- Job: hold a condensate drain pipe steady just behind its cock, under a lying air receiver.
- Receiver: plain steel cylinder, 610 mm outside, with its axis 355 mm above the floor.
- Pipe: 12 mm outside, parallel to that axis, 280 mm to the right of it and 334 mm below it.
- Clip: bought, rubber lined, 15 mm wide and 2 mm thick. Its M6 screw sits 17 mm from the pipe's centre, on the receiver's side. One spanner must be enough to fit it.
- Load: the cock takes 3 N·m on a 30 mm lever, so a hand pushes the pipe with up to 100 N.
- The place is damp and dusty.
- 400 a year.

The pipe runs 131 mm off the receiver's surface, and every turn of the cock pushes it sideways. A flat bar of S235, 135 x 40 x 8 mm, stands square on the cylinder and is welded there. It is laser cut and needs no bend.

The 40 mm side lies along the receiver. Only the 8 mm thickness then meets the curve, where a straight-cut end leaves a gap of 4² / 610 = 0.03 mm, so the root needs no shaping.

If the whole 100 N acts across the flat, the root sees 100 × 131 = 13,100 N·mm. Divided by 40 × 8² / 6 = 427 mm³ that is 31 MPa. The lever stands ahead of the clip, which can about double this, and S235 still bears it easily.

The M6 hole lies 113.7 mm from the root and is tapped through the full 8 mm, so the clip's screw needs no nut behind. The bar ends 4 mm past the pipe's centre. Its outer corners are rounded to 8 mm.

The part in FreeCAD (millimetres):

```python
"""Drain strut. A flat bar that stands square on the shell, at x = 0."""

import math
import FreeCAD as App
import Part
from FreeCAD import Vector

Y = Vector(0, 1, 0)
Z = Vector(0, 0, 1)
M6 = (6, 1)
TANK_R = 305
TANK_Z = 355
DRAIN_X = 280
DRAIN_Z = 21
DRAIN_D = 12
STRUT_L = 135
STRUT_W = 40
STRUT_T = 8
CLIP_T = 2
CLIP_REACH = 17
DRAIN_ARM, CLIP_RISE = Vector(DRAIN_X, 0, DRAIN_Z - TANK_Z), (DRAIN_D + STRUT_T) / 2 + CLIP_T
STRUT_WAY = App.Rotation(Y, math.degrees(math.asin(CLIP_RISE / DRAIN_ARM.Length))).multVec(Vector(DRAIN_ARM).normalize())
CLIP_SCREW = Vector(DRAIN_ARM.dot(STRUT_WAY) - TANK_R - CLIP_REACH, 0, STRUT_T / 2)  # from the strut's root

strut = Part.makeBox(STRUT_L, STRUT_W, STRUT_T, Vector(0, -STRUT_W / 2, -STRUT_T / 2))
corners = [e for e in strut.Edges
           if e.CenterOfMass.x > STRUT_L - 0.001 and abs(e.CenterOfMass.z) < 0.001]
strut = strut.makeFillet(8, corners)
strut = strut.cut(Part.makeCylinder(M6[0] / 2, STRUT_T, CLIP_SCREW, -Z))

result = strut
Part.show(result)
```
